This is the dark funnel round a camera's front lens. It closes the view into the head and must not throw glare at the glass.

- Datum: the head's tilt axis, z forward along the lens.
- Fixed front rim: bore radius 31.3 mm, from a step at z = 42 to the front at z = 45.5. Behind the step the bore is 30.1 mm. The part is held here.
- Rolling lens ring: radius 23.5 mm, front face at z = 37.8, with a wider shoulder at z = 35.4. It turns by ±135° and must never touch.
- Behind lies a metal ring whose front slopes from radius 25 at z = 36.4 to radius 29.1 at z = 41.
- Lamps and windows may shine in from any side.
- Load: a fingertip or a lens cloth. Indoors, 0 to 40 °C.
- 30,000 a year.

A smooth cone would mirror a lamp as one bright band. This one is cut into 12 steps, each 0.55 mm high and 0.5 mm wide, which break the reflection up. The risers lean by 10°, so the steps leave the mould cleanly. But they still face the lens: light from a lamp 40° off the axis leaves a glossy riser at 60° to the axis and can strike the glass. So the mould is spark-eroded matt on all the steps, to about Ra 3 µm. That is some five times the wavelength of light, so a riser no longer mirrors the lamp: it scatters the 6% or so that its surface returns, and only a faint part of that reaches the glass. Such a texture needs about 2° of draft, and the risers have 10°.

The funnel opens from a radius of 24 mm near the lens to about 30 mm at the front, and ends 0.7 mm behind the rim's edge, safe from knocks. The inner edge stays 0.5 mm off the rolling ring.

Outside, a flange 1.6 mm thick rests on the rim's step, with 0.06 mm a side for adhesive. The back follows the cone and clears the metal ring. The wall is about 1.3 mm behind the steps and thins to 0.4 mm at the rear edge.

Black polycarbonate is moulded to these fine edges in one shot. The rear edge is too thin to feed it, so pin gates 0.7 mm wide sit on the flange's back, at a radius of 29.6 mm, which nobody sees. There they clear the rim's step by 0.15 mm, more than the flange's play of 0.06 mm, and their stubs, kept under 0.5 mm, have 1 mm of room before the metal ring. Three of them feed the ring, and the model shows their stubs at the full 0.5 mm.

CAD program (CadQuery, mm):

```python
"""Bezel."""

import math
import cadquery as cq

LOOSE_BOND = 0.12
HEAD_FRONT = 45.5
RIM_MOUTH = 31.3
RIM_STEP = 42
BEZEL_R = 24
BEZEL_Z = 38.2
BEZEL_STEPS, STEP_DRAFT = 12, 10  # steps against glare on the bezel's cone; their mould is spark-eroded matt, to about Ra 3 µm
GATE_R, GATE_D, GATE_STUB, GATE_ANGLES = 29.6, 0.7, 0.5, (60, 180, 300)  # pin gates on the flange's back, with their stubs at the longest


def slope(degrees):
    return math.tan(math.radians(degrees))


def polar(radius, degrees):
    return radius * math.cos(math.radians(degrees)), radius * math.sin(math.radians(degrees))


seat, lip = RIM_MOUTH - LOOSE_BOND / 2, HEAD_FRONT - 0.7
run, rise = (seat - 1.2 - BEZEL_R) / BEZEL_STEPS, (lip - BEZEL_Z) / BEZEL_STEPS
steps = [(BEZEL_R + i * run + out, BEZEL_Z + (i + up) * rise) for i in range(BEZEL_STEPS) for out, up in ((0, 0), (rise * slope(STEP_DRAFT), 1))]
bezel = (
    cq.Workplane("XZ")
    .polyline([
        (BEZEL_R, BEZEL_Z - 1.6),
        *steps,
        (seat - 0.8, lip),
        (seat - 0.75, lip - 1.2),
        (seat, lip - 1.2),
        (seat, RIM_STEP),
        (seat - 2, RIM_STEP),
        (BEZEL_R + 0.4, BEZEL_Z - 1.6),
    ])
    .close()
    .revolve(360, (0, 0), (0, 1))
)
feet = (
    cq.Workplane("XY", origin=(0, 0, RIM_STEP - GATE_STUB))
    .pushPoints([polar(GATE_R, a) for a in GATE_ANGLES])
    .circle(GATE_D / 2)
    .extrude(GATE_STUB + 0.3)  # 0.3 of each lies in the flange
)

result = bezel.union(feet)
```
